- Middle section of a sealed servo; carries motor, gears and sensor board. Datum: servo floor z 0, case centre, x toward the motor.
- Covers, 40 x 20, R2: rims at z 26.275 and 8.525; sockets 38.46 x 18.46, R1.53, ending at 27.7 and 7.1. One 0.7 cord O-ring per joint. M2 screws at (±17.6, ±7.6), tips at 22 and 12.1.
- Motor, x 10: 17 diameter, top 2.8 only 13.4; face z 21.2; screws y ±5.3; up to 10 W heat when running, for a third of the time.
- Gear post above it: 6.38 spigot, 1 long; flange z 22.4.
- Output bearing, x −9.75: 13 x 5, top z 22.4, 410 N; 3.9 magnet carrier below.
- Gear pin, x 1: 2.5 diameter, foot z 19.7; gear rests at 22.6.
- Wheels: 15.9 diameter above that; 16.8 at x −9.75 from z 25.9.
- Sensor board: x −18 to 0.2, 16 wide, top z 12; M1.6 screws (−10.4, ±6.2).
- 1,500 yearly.

This piece sets the shaft positions, so one rigid block carries the seats of the motor, gear post, pin and output bearing. I mill it from 6061-T6, which also conducts the motor's heat, then tumble and anodise it.

- **Motor:** a 17.05 mm seat keeps the can close to the metal. Five outside grooves, 1.4 wide and 0.7 deep, add cooling area and leave 0.77 mm beside the motor.
- **Deck:** 1.2 mm thick over the motor. The bearing seat is 12.99 mm for a press fit, with a relief so that only the outer ring touches. The pin's seat is 2.49 mm and starts in a small thrust boss.
- **Joints:** spigots of 38.4 x 18.4 mm enter the covers with 0.03 mm of play a side, so they locate the covers and the screws only clamp. Each spigot ends in a 20-degree taper, 0.45 mm long, to let its O-ring slide on uncut.
- **Below:** a bay takes the sensor board, with a higher relief for the magnet. Two 5 mm blind holes save mass.

The part in CadQuery (millimetres):

```python
"""Middle case."""

import math
import cadquery as cq

OUTPUT_X = -9.75
CENTRE_X = 1  # first and third gear
MOTOR_X = 10  # motor and second gear
LENGTH, WIDTH, CORNER_R = 40, 20, 2
LOWER_JOINT, UPPER_JOINT, SEAL_GAP = 8.7, 26.1, 0.35
SPIGOT_INSET = 0.8
SPIGOT_R = 1.5
SPIGOT_BOTTOM, SPIGOT_TOP = 7.1, 27.7
SEAL_LEAD_IN, SEAL_LEAD_ANGLE = 0.45, 20  # each O-ring slides onto its spigot over a taper to ISO 3601-2, its edges rounded by tumbling
LEAD_IN = 0.3
SCREW_X = 17.6
SCREW_Y = 7.6
SCREW_D = 2
SCREW_THREAD = 6.6
GROOVES, GROOVE_WIDTH, GROOVE_DEPTH, GROOVE_CORNER_R = 5, 1.4, 0.7, 2.3
GROOVE_PITCH = (UPPER_JOINT - LOWER_JOINT) / (GROOVES + 1)
GROOVE_LEVELS = [LOWER_JOINT + GROOVE_PITCH * (k + 1) for k in range(GROOVES)]
DECK, DECK_R, DECK_UNDERSIDE = 22.4, 8.2, 21.2
WELL_R, WELL_FLOOR, CARRIER_HOLE = 8.6, 25.5, 5
BAY_START, BAY_END, BAY_WIDTH, BAY_BEVEL, BAY_R, BAY_TOP = -18.4, 0.6, 16.8, 4.2, 3.2, 12
RELIEF_WIDTH, RELIEF_STEP_X, RELIEF_TOP = 8.4, -7.6, 16.2
LIGHTENING_X, LIGHTENING_Y, LIGHTENING_D = -0.8, 5.5, 5
SMALL_SCREW_D = 1.6
SMALL_SCREW_CLEAR = 1.8
BOARD_SCREW_X, BOARD_SCREW_Y, BOARD_SCREW_THREAD = -10.4, 6.2, 3.6
MOTOR_SEAT = 17.05
MOTOR_FRONT_D, MOTOR_FRONT, MOTOR_FRONT_PLAY = 13.4, 2.8, 0.2
MOTOR_SCREW_Y = 5.3
LIGHT_PRESS = 0.01
FIRST_Z = 22.6
LONG_PIN_D = 2.5
LONG_PIN = 20
PIN_TOP = 39.7
LONG_PIN_PILOT, REAMER_RUN_OUT = 2.2, 0.5
THRUST_D = 3.4
POST_SPIGOT_D = 6.4
LOWER_BEARING, BEARING_RELIEF_D, BEARING_RELIEF = (4, 13, 5), 11.2, 0.2  # the seat's shoulder touches the outer ring only
CORNERS = [(i * SCREW_X, j * SCREW_Y) for i in (-1, 1) for j in (-1, 1)]
MOTOR_SCREWS = [(MOTOR_X, j * MOTOR_SCREW_Y) for j in (-1, 1)]
BOARD_SCREWS = [(BOARD_SCREW_X, j * BOARD_SCREW_Y) for j in (-1, 1)]
LIGHTENING_HOLES = [(LIGHTENING_X, j * LIGHTENING_Y) for j in (-1, 1)]
MOTOR_SEAT_TOP = DECK_UNDERSIDE - MOTOR_FRONT + MOTOR_FRONT_PLAY
BAND_BOTTOM, BAND_TOP = LOWER_JOINT + SEAL_GAP / 2, UPPER_JOINT - SEAL_GAP / 2
SEAL_LEAD_INSET = SEAL_LEAD_IN * math.tan(math.radians(SEAL_LEAD_ANGLE))


def level(z):
    return cq.Workplane("XY", origin=(0, 0, z))


def rounded_rect(length, width, radius):
    return cq.Sketch().rect(length, width).vertices().fillet(radius)


def case_outline(inset=0, radius=CORNER_R):
    return rounded_rect(LENGTH - 2 * inset, WIDTH - 2 * inset, radius)


def bay_outline():
    """The electronics bay, bevelled past the two case screws."""
    x0, x1, y = BAY_START, BAY_END, BAY_WIDTH / 2
    bevel = BAY_BEVEL
    points = [(x1, -y), (x1, y), (x0 + bevel, y), (x0, y - bevel), (x0, bevel - y), (x0 + bevel, -y), (x1, -y)]
    return cq.Sketch().polygon(points).vertices().fillet(BAY_R)


def cylinders(places, d, z, height):
    """Upright cylinders from height z, downwards if the height is negative."""
    return level(z).pushPoints(places).circle(d / 2).extrude(height)


def lead_in(x, z, d, way, size=LEAD_IN):
    """The chamfer at the mouth of a bore that opens up (way 1) or down (-1) at height z."""
    cone = cq.Solid.makeCone(d / 2 + size, d / 2 - size, 2 * size, cq.Vector(x, 0, z), cq.Vector(0, 0, -way))
    return cq.Workplane(obj=cone)


case = level(SPIGOT_BOTTOM).placeSketch(case_outline(SPIGOT_INSET, SPIGOT_R)).extrude(SPIGOT_TOP - SPIGOT_BOTTOM)
# lead-ins of the case seals
case = case.faces("<Z or >Z").edges().chamfer(SEAL_LEAD_IN, SEAL_LEAD_INSET)

# finned band
case = case.union(level(BAND_BOTTOM).placeSketch(case_outline()).extrude(BAND_TOP - BAND_BOTTOM))
groove = (
    level(-GROOVE_WIDTH / 2)
    .rect(LENGTH, WIDTH)
    .extrude(GROOVE_WIDTH)
    .cut(level(-GROOVE_WIDTH / 2).placeSketch(case_outline(GROOVE_DEPTH, GROOVE_CORNER_R)).extrude(GROOVE_WIDTH))
)
for z in GROOVE_LEVELS:
    case = case.cut(groove.translate((0, 0, z)))

# deck, wider round the output wheel
case = case.cut(
    level(DECK)
    .center((OUTPUT_X + MOTOR_X) / 2, 0)
    .slot2D(MOTOR_X - OUTPUT_X + 2 * DECK_R, 2 * DECK_R)
    .extrude(SPIGOT_TOP - DECK)
)
case = case.cut(cylinders([(OUTPUT_X, 0)], 2 * WELL_R, WELL_FLOOR, SPIGOT_TOP - WELL_FLOOR))

# thrust boss and seat of the long pin
pin_depth = FIRST_Z - PIN_TOP + LONG_PIN
case = (
    case.union(cylinders([(CENTRE_X, 0)], THRUST_D, DECK, FIRST_Z - DECK))
    .cut(cylinders([(CENTRE_X, 0)], LONG_PIN_D - LIGHT_PRESS, FIRST_Z, -pin_depth))
    .cut(cylinders([(CENTRE_X, 0)], LONG_PIN_PILOT, FIRST_Z, -(pin_depth + REAMER_RUN_OUT)))
)

# seat of the lower bearing, and its relief
case = case.cut(cylinders([(OUTPUT_X, 0)], LOWER_BEARING[1] - LIGHT_PRESS, DECK, -LOWER_BEARING[2]))
case = case.cut(cylinders([(OUTPUT_X, 0)], BEARING_RELIEF_D, DECK, -(LOWER_BEARING[2] + BEARING_RELIEF)))

# motor seat and electronics bay, from below
for d, top in ((MOTOR_SEAT, MOTOR_SEAT_TOP), (MOTOR_FRONT_D + MOTOR_FRONT_PLAY, DECK_UNDERSIDE)):
    case = case.cut(cylinders([(MOTOR_X, 0)], d, SPIGOT_BOTTOM, top - SPIGOT_BOTTOM))
case = case.cut(level(SPIGOT_BOTTOM).placeSketch(bay_outline()).extrude(BAY_TOP - SPIGOT_BOTTOM))
# room over the sensor board for the magnet, the angle chip and the header's tails
for start, width in ((BAY_START, RELIEF_WIDTH), (RELIEF_STEP_X, BAY_WIDTH)):
    relief = level(BAY_TOP).placeSketch(rounded_rect(BAY_END - start, width, BAY_R)).extrude(RELIEF_TOP - BAY_TOP)
    case = case.cut(relief.translate(((start + BAY_END) / 2, 0, 0)))
case = case.cut(cylinders(LIGHTENING_HOLES, LIGHTENING_D, SPIGOT_BOTTOM, DECK_UNDERSIDE - SPIGOT_BOTTOM))

# holes through the deck
for d, places in ((CARRIER_HOLE, [(OUTPUT_X, 0)]), (POST_SPIGOT_D, [(MOTOR_X, 0)]), (SMALL_SCREW_CLEAR, MOTOR_SCREWS)):
    case = case.cut(cylinders(places, d, SPIGOT_BOTTOM, SPIGOT_TOP - SPIGOT_BOTTOM))
case = (
    case.cut(lead_in(MOTOR_X, SPIGOT_BOTTOM, MOTOR_SEAT, -1))
    .cut(lead_in(MOTOR_X, DECK, POST_SPIGOT_D, 1))
    .cut(lead_in(OUTPUT_X, DECK, LOWER_BEARING[1], 1))
    .cut(lead_in(CENTRE_X, FIRST_Z, LONG_PIN_D, 1, LEAD_IN / 2))
)

# tapped holes
case = case.cut(cylinders(BOARD_SCREWS, SMALL_SCREW_D, BAY_TOP, BOARD_SCREW_THREAD))
for z, depth in ((SPIGOT_BOTTOM, SCREW_THREAD), (SPIGOT_TOP, -SCREW_THREAD)):
    case = case.cut(cylinders(CORNERS, SCREW_D, z, depth))

result = case
```
